Please design the driving handle of a geared lopper. It turns 57° on the blade plate and pushes the plate's tang through a post.

Measure from the post's axis, Z = 0 on the hub's back, handle along +Y, angles from +X.

- Plate: 3.8 mm thick, 18 mm hole countersunk 1.2 mm on your side.
- Fixed gear: 13-tooth wheel, module 4.65, 25°, 18 mm wide, tip radius 34, backlash 0.6 mm. Its axis is 53.5 mm away, at −84.7° when shut and −141.7° when open. Centre a tooth space at −86°.
- Screw: M8 right-hand, 14 mm shank, head 23 mm across, from the back.
- Stop pin: grooved, 8 × 18 mm, at X 5.4, Y 20.1, standing 4.5 mm out of the back. The plate strikes it toward +X.
- Grip: oval bore 30.4 × 21.4 mm, 92 mm deep, with a 0.8 mm ring 12 mm inside its mouth. It seats at Y 252.

A hard cut puts 200 N at Y 215, 1.85 kN on the teeth and 2.2 kN on the post. Used damp; 150,000 a year.

Teeth, post and handle in one piece save every joint between them. At this volume that means an injection moulding in PA6-GF30, tapped afterwards.

The axis of the fixed gear sweeps 57° round this hub, or 1.6 pitches of a 10-tooth wheel. Three teeth, at −68°, −104° and −140°, cover it. They have 2.6 mm root radii, because one tooth carries the whole 1.85 kN for most of the swing. A low step behind the last tooth backs up the stop pin.

The post is 17.75 mm across, for 0.25 mm of play, and 3.7 mm long, so the screw's head bears on the plate and sets the drag.

The pin sits 13.5 mm deep in a boss, and the tube's hollow stops 3.2 mm short of its hole. A 3.5 mm high lug on the pin's +X side supports it where the plate strikes.

The tube is 31 × 22 mm, slightly larger than the grip's bore, and grooved for its ring. The wall grows from 1.5 mm at the end toward the hub.

CAD program (CadQuery, mm):

```python
"""Gear handle."""

import cadquery as cq
from math import acos, asin, atan2, cos, degrees, pi, radians, sin, sqrt, tan

MODULE, PRESSURE_ANGLE, BACKLASH = 4.65, 25, 0.6
LARGE_Z = 13
SMALL_Z, SMALL_TEETH, SMALL_R, SMALL_TIP_R, SMALL_FOOT, SMALL_ROUND = 10, 3, 18.8, 27.5, 10, 2.6
TIP_ROUND, FLANK_START = 0.8, 0.2  # the flank starts this far outside the base circle; the contact ratio is 1.07
BUTTRESS_ANGLE, BUTTRESS_HIGH, BUTTRESS_WIDE = 205, 1.7, 7  # the step behind the small sector's last tooth, which backs up the stop pin
LINK_ANGLE = 119.3  # from the fixed gear's axis to the post's, jaws shut, with the fixed gear's own handle along +Y
LEAN = 24  # between the handles, jaws shut
MESH = 1  # the fixed gear's nearest tooth stands this far past the line of centres, jaws shut
SWING = 57  # gear handle on the plate, from shut to open
RATIO = SMALL_Z / LARGE_Z
BOSS_D = 14.5
SMALL_RECESS_R, SMALL_RECESS_FLAT = 14.8, 12.3
EDGE_ROUND, FLOOR_ROUND, RECESS_ROUND = 0.6, 1, 1.5
HUB_THICK, FLOOR, WALL = 18, 4, 3.2
DRAFT, POCKET_DRAFT, CORE_DRAFT = 0.5, 1.5, 1
TUBE_WIDE = 31
BLEND_LONG, BLEND_SWELL, CROWN_DROP = 10, 2, 0.2
TUBE_DEEP, END_WALL = 22, 1.5
GEAR_TUBE_END = 252
LEAD_IN = 0.5
GEAR_FLAT_END = 28
MID = HUB_THICK - CROWN_DROP - TUBE_DEEP / 2  # height of the tubes' axes and of the parting line
ANVIL_BACK = 4
BORE_START, PILOT_D, PILOT_LONG, PILOT_Z = 15.5, 4, 10, 9
GEAR_PILOT_AT = (-6, 18)
CORE_D, CORE_COVER = 2.5, 3.5
SMALL_CORES_R = 18.5
GEAR_CORE_AT, GEAR_CORE_DEEP = (10, 14.2), 11
LOBE_Y = 4.5
SECOND_HOLE_D = 18
PLATE_THICK = 3.8
SECOND_PLAY = 0.25
POST_LONG = PLATE_THICK - 0.1  # the posts end under the plate's face: the screws set the drag and take up wear
POST_ROUND, POST_SUNK = 2, 0.8  # the fillet at a post's root is partly sunk in the hub's back
THREAD_D, PITCH, SCREW_LONG = 8, 1.25, 14  # ISO metric M8
TAP_DRILL_D, TAP_DEEP, TAP_DRILL_DEEP, MOUTH_D = 6.8, SCREW_LONG + 1.5 * PITCH, SCREW_LONG + 3 * PITCH, 9
PIN_D = 8
PIN_R, PIN_DEEP = 20.8, 13.5  # its seat is drilled 8 H11, as ISO 8740 asks: only the ridges grip
PIN_ANGLE = pi - asin((LOBE_Y + PIN_D / 2) / PIN_R) - radians(SWING + LEAN)
PIN_X, PIN_Y = PIN_R * cos(PIN_ANGLE), PIN_R * sin(PIN_ANGLE)
LUG_START, LUG_WIDE, LUG_LONG, LUG_HIGH = 2.5, 6, 9, 3.5  # a lug that backs the pin where the plate strikes it
GRIP_LONG, GRIP_WIDE = 109, 34.5
BARB_AT, BARB_DEEP, BARB_LEAD, BARB_BACK = 12, 0.8, 2.5, 0.3  # a ring in the grip that drops into a groove round the tube
GRIP_SEAT = GRIP_LONG - GRIP_WIDE / 2
FAR = 200
OVERLAP = 2
UP = cq.Vector(0, 0, 1)


def polar(r, angle):
    return cq.Vector(r * cos(angle), r * sin(angle))


def bearing(v):
    return atan2(v.y, v.x)


def tapered(outline, start, end, angle):
    """The outline at height start, narrowing by the draft angle toward height end.

    The outline is a smooth counter-clockwise list of arcs (centre, radius, from, to). The angles are
    those of the outward normal, a hollow arc's radius is negative, and lines join arcs that lie apart.
    """
    levels = sorted([(start, 0), (end, abs(end - start) * tan(radians(angle)))])
    (low, low_inset), (high, high_inset) = levels

    def at(centre, r, turn, level):
        z, inset = level
        return centre + polar(r - inset, turn) + UP * z

    sides, rims = [], ([], [])
    for (centre, r, a, b), after in zip(outline, outline[1:] + outline[:1]):
        cone = cq.Solid.makeCone(
            abs(r - low_inset), abs(r - high_inset), high - low, cq.Vector(0, 0, 0), UP, degrees(abs(b - a))
        )
        turn = degrees(min(a, b)) + (180 if r < 0 else 0)
        cone = cone.moved(cq.Location((centre.x, centre.y, low), (0, 0, 1), turn))
        sides += [face for face in cone.Faces() if face.geomType() == "CONE"]
        ends = []
        for rim, level in zip(rims, levels):
            stop, go_on = at(centre, r, b, level), at(*after[:3], level)
            rim.append(cq.Edge.makeThreePointArc(at(centre, r, a, level), at(centre, r, (a + b) / 2, level), stop))
            if (go_on - stop).Length > 1e-5:
                rim.append(cq.Edge.makeLine(stop, go_on))
                ends.append((stop, go_on))
        if ends:
            (p0, p1), (p3, p2) = ends
            sides.append(cq.Face.makeFromWires(cq.Wire.makePolygon([p0, p1, p2, p3], close=True)))
    caps = [cq.Face.makeFromWires(cq.Wire.assembleEdges(rim)) for rim in rims]
    return cq.Workplane(obj=cq.Solid.makeSolid(cq.Shell.makeShell(sides + caps)))


def drafted(outline, back):
    """The outline, widest at the parting line and drafted toward the back and the front."""
    return tapered(outline, MID, back, DRAFT).union(tapered(outline, MID, HUB_THICK, DRAFT))


def turned(profile, at=(0, 0, 0)):
    """The profile, given as radius and height, turned about the vertical through a point."""
    return cq.Workplane("XZ", origin=at).polyline(profile).close().revolve(360, (0, 0, 0), (0, 1, 0))


def point(d):
    """The length of a drill's 118 degree point."""
    return d / 2 / tan(radians(59))


def tooth(z, root_r, tip_r, foot, root_round):
    """One tooth along +X: two arcs through the involute, flaring to its foot."""
    pitch_r, angle = MODULE * z / 2, radians(PRESSURE_ANGLE)
    base_r = pitch_r * cos(angle)

    def flank(r):
        a = acos(base_r / r)
        half = (pi * MODULE - BACKLASH) / (4 * pitch_r) + tan(angle) - angle - tan(a) + a
        return polar(r, half)

    def onward(start, turn, end):  # centre, radius and last normal of the arc that leaves start with the normal turn
        normal = polar(1, turn)
        r = (end - start).Length ** 2 / (2 * (start - end).dot(normal))
        centre = start - normal * r
        return centre, r, bearing((end - centre) * (1 / r))

    tip, pitch, base = flank(tip_r), flank(pitch_r), flank(base_r + FLANK_START)
    face = cq.Edge.makeThreePointArc(tip, flank((tip_r + pitch_r) / 2), pitch)
    face_at, face_r = face.arcCenter(), face.radius()
    pitch_turn = bearing(pitch - face_at)
    lower_at, lower_r, base_turn = onward(pitch, pitch_turn, base)
    flare_at, flare_r, _ = onward(base, base_turn, cq.Vector(root_r - root_round, foot / 2))

    # the round at the tip
    x = tip.x - TIP_ROUND
    tip_at = cq.Vector(x, face_at.y + sqrt((face_r - TIP_ROUND) ** 2 - (x - face_at.x) ** 2))
    tip_turn = bearing(tip_at - face_at)

    # the round between the flare and the root circle
    reach, away = root_r + root_round, flare_at.Length
    root_turn = bearing(flare_at) - acos(
        (reach**2 + away**2 - (flare_r + root_round) ** 2) / (2 * reach * away)
    )
    root_at = polar(reach, root_turn)
    flare_turn = bearing(flare_at - root_at)

    side = [
        (tip_at, TIP_ROUND, 0, tip_turn),
        (face_at, face_r, tip_turn, pitch_turn),
        (lower_at, lower_r, pitch_turn, base_turn),
        (flare_at, flare_r, base_turn, flare_turn),
        (root_at, -root_round, flare_turn, root_turn),
    ]
    return [(cq.Vector(c.x, -c.y), r, -b, -a) for c, r, a, b in reversed(side)] + side


def sector(z, count, root_r, tip_r, foot, root_round):
    """A disc with count teeth, counter-clockwise from +X."""
    one = tooth(z, root_r, tip_r, foot, root_round)
    root_turn = one[-1][3]
    outline = []
    for i in range(count):
        turn = 2 * pi / z * i
        following = 2 * pi / z * (i + 1) if i < count - 1 else 2 * pi
        outline += [(polar(c.Length, bearing(c) + turn), r, a + turn, b + turn) for c, r, a, b in one]
        outline.append((cq.Vector(0, 0, 0), root_r, turn + root_turn, following - root_turn))
    return outline


def recess(radius, flat, angle):
    """The D-shaped room round a hub's boss; its flat faces the angle."""
    deep = HUB_THICK - FLOOR
    x = flat - RECESS_ROUND
    y = sqrt((radius - RECESS_ROUND) ** 2 - x**2)
    turn = atan2(y, x)
    outline = [
        (cq.Vector(x, -y), RECESS_ROUND, -turn, 0),
        (cq.Vector(x, y), RECESS_ROUND, 0, turn),
        (cq.Vector(0, 0, 0), radius, turn, 2 * pi - turn),
    ]
    boss = cq.Solid.makeCone(
        BOSS_D / 2 + deep * tan(radians(POCKET_DRAFT)), BOSS_D / 2, deep, cq.Vector(0, 0, FLOOR), UP
    )
    room = tapered(outline, HUB_THICK, FLOOR, POCKET_DRAFT).cut(boss)
    return room.edges("<Z").fillet(FLOOR_ROUND).rotate((0, 0, 0), (0, 0, 1), angle)


def hub(disc, room, post_d):
    post_r = post_d / 2
    root_z = POST_SUNK - POST_ROUND
    root = cq.Vector(0, 0, root_z)
    return (
        disc.cut(room)
        .edges(">Z")
        .fillet(EDGE_ROUND)
        .union(cq.Workplane(obj=cq.Solid.makeCylinder(post_r + POST_ROUND, POST_ROUND, root, UP)))
        .cut(cq.Workplane(obj=cq.Solid.makeTorus(post_r + POST_ROUND, POST_ROUND, root, UP)))
        # the post is moulded apart from the plate, with running play
        .union(cq.Workplane(origin=(0, 0, -POST_LONG)).circle(post_r).extrude(POST_LONG + root_z))
    )


def screw_hole():  # the countersunk blind hole in a post, tapped to its screw's hand
    return turned(
        [
            (0, 0),
            (MOUTH_D / 2, 0),
            (THREAD_D / 2, (MOUTH_D - THREAD_D) / 2),
            (THREAD_D / 2, TAP_DEEP),
            (TAP_DRILL_D / 2, TAP_DEEP),
            (TAP_DRILL_D / 2, TAP_DRILL_DEEP),
            (0, TAP_DRILL_DEEP + point(TAP_DRILL_D)),
        ],
        (0, 0, -POST_LONG),
    )


def across(y):
    """The plane across the tube's axis at y, facing the grip."""
    return cq.Plane(origin=(0, y, MID), xDir=(1, 0, 0), normal=(0, 1, 0))


def oval(y, wide, deep):
    return cq.Workplane(across(y)).ellipse(wide, deep).val()


def behind(flat_end):
    """All that lies behind a flat back, which ramps away at 45 degrees from flat_end."""
    return (
        cq.Workplane("YZ")
        .polyline([(-FAR, 0), (-FAR, -TUBE_DEEP), (flat_end + TUBE_DEEP, -TUBE_DEEP), (flat_end, 0)])
        .close()
        .extrude(FAR, both=True)
    )


def barb():  # the oval ring round the tube, along +Z from the grip's mouth
    r = TUBE_WIDE / 2
    ring = turned(
        [(r - BARB_DEEP, BARB_AT), (r + BARB_DEEP, BARB_AT - 2 * BARB_LEAD), (r + BARB_DEEP, BARB_AT + 2 * BARB_BACK)]
    )
    squash = cq.Matrix([[1, 0, 0, 0], [0, TUBE_DEEP / TUBE_WIDE, 0, 0], [0, 0, 1, 0], [0, 0, 0, 1]])
    return ring.val().transformGeometry(squash)


def tube(end, flat_end, hub_r):
    start = hub_r + BLEND_LONG
    blend = cq.Solid.makeLoft(
        [oval(0, TUBE_WIDE / 2, TUBE_DEEP / 2 + BLEND_SWELL), oval(start, TUBE_WIDE / 2, TUBE_DEEP / 2)]
    )
    groove = barb().moved(cq.Location(across(end - GRIP_SEAT)))
    return (
        cq.Workplane(across(start))
        .ellipse(TUBE_WIDE / 2, TUBE_DEEP / 2)
        .extrude(end - start)
        .faces(">Y")
        .edges()
        .chamfer(LEAD_IN)
        .union(cq.Workplane(obj=blend))
        .cut(cq.Workplane(origin=(0, 0, HUB_THICK)).box(FAR, FAR, FAR, centered=(True, True, False)))
        .cut(behind(flat_end))
        .cut(cq.Workplane(obj=groove))
        .cut(cq.Workplane().circle(hub_r - OVERLAP).extrude(FAR / 2, both=True))
    )


def bore(end, flat_end, kept, pilot):  # a tube's tapered hollow, which ends round the solid kept, and its pilot
    ovals = []
    for y in (BORE_START, end):
        wall = END_WALL + (end - y) * tan(radians(DRAFT))
        ovals.append(oval(y, TUBE_WIDE / 2 - wall, TUBE_DEEP / 2 - wall))
    back = behind(0).val().moved(cq.Location((0, flat_end + OVERLAP, WALL), (1, 0, 0), -CORE_DRAFT))
    pilot_hole = cq.Solid.makeCone(
        PILOT_D / 2,
        PILOT_D / 2 - PILOT_LONG * tan(radians(POCKET_DRAFT)),
        PILOT_LONG,
        cq.Vector(*pilot, PILOT_Z),
        cq.Vector(0, -1, 0),
    )
    return (
        cq.Workplane(obj=cq.Solid.makeLoft(ovals))
        .cut(cq.Workplane(obj=back))
        .cut(kept)
        .union(cq.Workplane(obj=pilot_hole))
    )


def gear_bore():  # it ends round a boss for the stop pin
    wide = PIN_D + 2 * WALL
    kept = cq.Workplane(origin=(PIN_X, 0, 0)).slot2D(2 * PIN_Y + wide, wide, 90).extrude(HUB_THICK)
    return bore(GEAR_TUBE_END, GEAR_FLAT_END, kept, GEAR_PILOT_AT)


def core(x, y, top=HUB_THICK - CORE_COVER):  # a drafted blind hole from the back
    deep = top + ANVIL_BACK
    return cq.Workplane(
        obj=cq.Solid.makeCone(
            CORE_D / 2, CORE_D / 2 - deep * tan(radians(DRAFT)), deep, cq.Vector(x, y, -ANVIL_BACK), UP
        )
    )


def gear_arm():
    """Tube and small sector, before the tube and the post are hollowed."""
    step = 360 / SMALL_Z
    first = LINK_ANGLE - 180 - MESH / RATIO - LEAN - (SMALL_TEETH - 1.5) * step
    teeth = drafted(sector(SMALL_Z, SMALL_TEETH, SMALL_R, SMALL_TIP_R, SMALL_FOOT, SMALL_ROUND), 0)
    x, y = BUTTRESS_HIGH - TIP_ROUND, BUTTRESS_WIDE / 2 - TIP_ROUND
    buttress = drafted(
        [
            (cq.Vector(SMALL_R + x, -y), TIP_ROUND, -pi / 2, 0),
            (cq.Vector(SMALL_R + x, y), TIP_ROUND, 0, pi / 2),
            (cq.Vector(SMALL_R - x, y), TIP_ROUND, pi / 2, pi),
            (cq.Vector(SMALL_R - x, -y), TIP_ROUND, pi, 3 * pi / 2),
        ],
        0,
    )
    disc = teeth.rotate((0, 0, 0), (0, 0, 1), first).union(buttress.rotate((0, 0, 0), (0, 0, 1), BUTTRESS_ANGLE))
    lug = (
        cq.Workplane(origin=(PIN_X + LUG_START + LUG_WIDE / 2, PIN_Y, MID))
        .sketch()
        .rect(LUG_WIDE, LUG_LONG)
        .vertices(">X")
        .fillet(RECESS_ROUND)
        .finalize()
        .extrude(-(MID + LUG_HIGH), taper=DRAFT)
    )
    arm = (
        tube(GEAR_TUBE_END, GEAR_FLAT_END, SMALL_R)
        .union(hub(disc, recess(SMALL_RECESS_R, SMALL_RECESS_FLAT, 90), SECOND_HOLE_D - SECOND_PLAY))
        .union(lug)
    )
    for i in range(SMALL_TEETH):
        mouth = polar(SMALL_CORES_R, radians(first + i * step))
        arm = arm.cut(core(mouth.x, mouth.y))
    return arm.cut(core(*GEAR_CORE_AT, GEAR_CORE_DEEP))  # beside the stop pin


pin_long = LUG_HIGH + PIN_DEEP
pin_hole = turned(
    [(0, 0), (PIN_D / 2, 0), (PIN_D / 2, pin_long), (0, pin_long + point(PIN_D))], (PIN_X, PIN_Y, -LUG_HIGH)
)

result = gear_arm().cut(screw_hole()).cut(gear_bore()).cut(pin_hole)
```
